One shaft drives two toothed belts that pull a crate pusher from both sides. Its job is to keep the two sides level.

Positions along the shaft, from the machine's middle:
- Bearing units, bore 25, at -480, +480 and +880. An M6 set screw holds each inner ring on the shaft.
- Belt pulleys, bore 25, 8 mm keyway, pitch radius 46, at -580 and +580. The outer pulley ends at -596.
- A hollow-shaft gearmotor, bore 25 with key, from +930 to +1,080.
- Torque: 78 N m in normal running, 156 N m at peak. Each belt pulls with half of that.
- The two belts may differ by 1 mm at most in normal running.
- Pulleys and gearmotor are lined up on site.
- 25 a year, indoors.

All the bores are 25, so the shaft is plain 25 mm bright bar without steps, 1,685 long, from -610 to +1,075. C45 suits keyed torque.

Twist decides whether 25 is enough. Half the torque, 39 N m, runs 1,160 between the pulleys and turns the shaft about 1 degree, with an allowance for the keyway. At 46 radius that is 0.8 mm, inside the limit.

Bending is worst at the left bearing, where the pulley overhangs by 100. The belt pulls 0.85 kN, so 85 N m on about 1,250 mm³ beside the keyway gives 68 MPa, and twice that at peak. Belt pretension adds to this, so it is set no higher than the drive needs.

The keyway, 8 wide and 4 deep, is milled from end to end in one cut. Pulleys and gearmotor can then slide to where they line up, and all keys lie at the same angle. The keyway also passes under the bearings, so each inner ring is turned until its set screw presses on the round of the shaft, not into the keyway. Bright bar is mostly cold drawn, and a cut along one side bows it, so the shaft is straightened after milling.

CAD program (FreeCAD, mm):

```python
"""Pusher shaft, along Z. Z = 0 is its left end, 610 left of the machine's middle."""

import FreeCAD as App
import Part
from FreeCAD import Vector

KEYS = {25: (8, 7, 4), 30: (8, 7, 4), 35: (10, 8, 5), 60: (18, 11, 7)}  # DIN 6885 by shaft: width, height, depth in the shaft

PUSH_SHAFT = {"d": 25}
PUSH_SHAFT_X = (-610, 1075)


def shaft_keyway(shaft, z0, z1):
    """A DIN 6885 keyway on the +X side of a shaft along Z."""
    w, _, sunk = KEYS[shaft]
    return Part.makeBox(sunk, w, z1 - z0, Vector(shaft / 2 - sunk, -w / 2, z0))


length = PUSH_SHAFT_X[1] - PUSH_SHAFT_X[0]
shaft = Part.makeCylinder(PUSH_SHAFT["d"] / 2, length)
shaft = shaft.cut(shaft_keyway(PUSH_SHAFT["d"], -10, length + 10))

result = shaft
Part.show(result)
```
